Design the glass vessel of a Karl Fischer titration cell, for 100 ml of iodine reagent in methanol. It stands in a 75.5 mm bore, 9.5 mm deep, over a magnetic stirrer whose 7 x 25 mm bar turns at the centre. From above it takes four 1:10 ground cones: a generator electrode (29/22, head 38 mm across and 13 mm high), an indicator electrode (14/20), a filling stopper (19/17, head 29 mm) and a drying tube (10/19, 15 mm across). Both electrodes reach 73 mm below their mouths and must be covered by liquid; with the bar they displace about 9 ml. A 19/17 side port faces the operator. Its cap stands 13.5 mm beyond the mouth, and a 50 mm needle through it must end under the surface. The vessel is rinsed with methanol and dried at 60 °C. Annual quantity: 1,500.

Borosilicate stands the reagent and the oven. At 1,500 a year the body is closed on a glass lathe, five necks are fused on, and the sockets are ground after annealing.

A body 74 mm across with 2 mm walls puts the surface about 30 mm above the underside. The generator's mouth at 86 mm leaves its tip at 13 mm, 4 mm over the bar. The indicator's, at 84 mm, ends at 11 mm, but 24.5 mm off centre, outside the bar's sweep. Both are well covered.

The side port rises at 35 degrees, with its mouth 48.6 mm up. The cap's top is then at 56.4 mm, and the needle drops 50 x sin 35 = 28.7 mm, to 27.7 mm: between 2 and 3 mm under the surface.

All four top necks land on the flat of the 66 mm high body, with at least 2 mm between their lips. The drying tube's mouth, at 103 mm, stands above the generator's head.

The part in build123d (millimetres):

```python
"""Vessel."""

from math import cos, radians, sin
from build123d import *

VESSEL_D, VESSEL_H, GLASS = 74, 66, 2
NS29 = (29.2, 22)
NS19 = (18.8, 17)
NS14 = (14.5, 20)
NS10 = (10, 19)
NECKS = {"generator": (14, 180, 86, NS29, 38), "indicator": (24.5, -45, 84, NS14, 20.5),  # radius, angle, mouth height, joint, lip
         "filling": (22, 24, 81, NS19, 28), "drying": (26.5, 87, 103, NS10, 15.5)}
PORT_ANGLE, PORT_RISE, PORT_Z, PORT_L, PORT_LIP = 260, 35, 36, 22, 24
MOUTHS = {name: Pos(r * cos(radians(a)), r * sin(radians(a)), z) for name, (r, a, z, _, _) in NECKS.items()}
PORT = Rot(0, 0, PORT_ANGLE) * Pos(VESSEL_D / 2, 0, PORT_Z) * Rot(0, 90 - PORT_RISE, 0) * Pos(0, 0, PORT_L)


def rounded(points):
    """A face through (u, v) or (u, v, corner radius) points."""
    with BuildSketch() as face:
        Polygon(*[p[:2] for p in points], align=None)
        for u, v, radius in (p for p in points if len(p) == 3):
            fillet(face.vertices().sort_by_distance((u, v, 0))[0], radius)
    return face.sketch


def turned(profile):
    """The solid between a profile of (r, z) points and the z axis."""
    ends = [[(0, p[1])] if p[0] else [] for p in (profile[0], profile[-1])]
    with BuildPart() as solid:
        with BuildSketch(Plane.XZ):
            add(rounded(ends[0] + profile + ends[1]))
        revolve(axis=Axis.Z)
    return solid.part


def taper(joint, z):
    """Radius of a ground joint at z above its mouth."""
    return (joint[0] + z / 10) / 2


def socket(joint, lip, reach, stock):
    """A neck with a lipped socket, from reach below its mouth."""
    small, wall = taper(joint, -joint[1]), min(GLASS, joint[0] / 6)
    outer = [(small + wall, -reach), (small + wall, -joint[1]), (taper(joint, -3.5) + wall, -3.5), (lip / 2, -2.8, 0.6), (lip / 2, 0, 1), (0, 0)]
    return outer, [(small - stock, -reach - 1), (small - stock, -joint[1]), (taper(joint, 1) - stock, 1)]


def vessel_glass(stock=0):
    r = VESSEL_D / 2
    necks = [(MOUTHS[name], *socket(joint, lip, z - VESSEL_H + GLASS + 2, stock)) for name, (_, _, z, joint, lip) in NECKS.items()]
    return ([(0, 0), (r, 0, 4), (r, VESSEL_H, 4), (0, VESSEL_H)],
            [(0, GLASS), (r - GLASS, GLASS, GLASS), (r - GLASS, VESSEL_H - GLASS, GLASS), (0, VESSEL_H - GLASS)],
            necks + [(PORT, *socket(NS19, PORT_LIP, PORT_L + 13, stock))])


def glassware(outer, inner, arms):
    with BuildPart() as glass:
        add(turned(outer))
        for place, wall, _ in arms:
            add(place * turned(wall))
        add(turned(inner), mode=Mode.SUBTRACT)
        for place, _, bore in arms:
            add(place * turned(bore), mode=Mode.SUBTRACT)
    return glass.part


result = glassware(*vessel_glass())
```
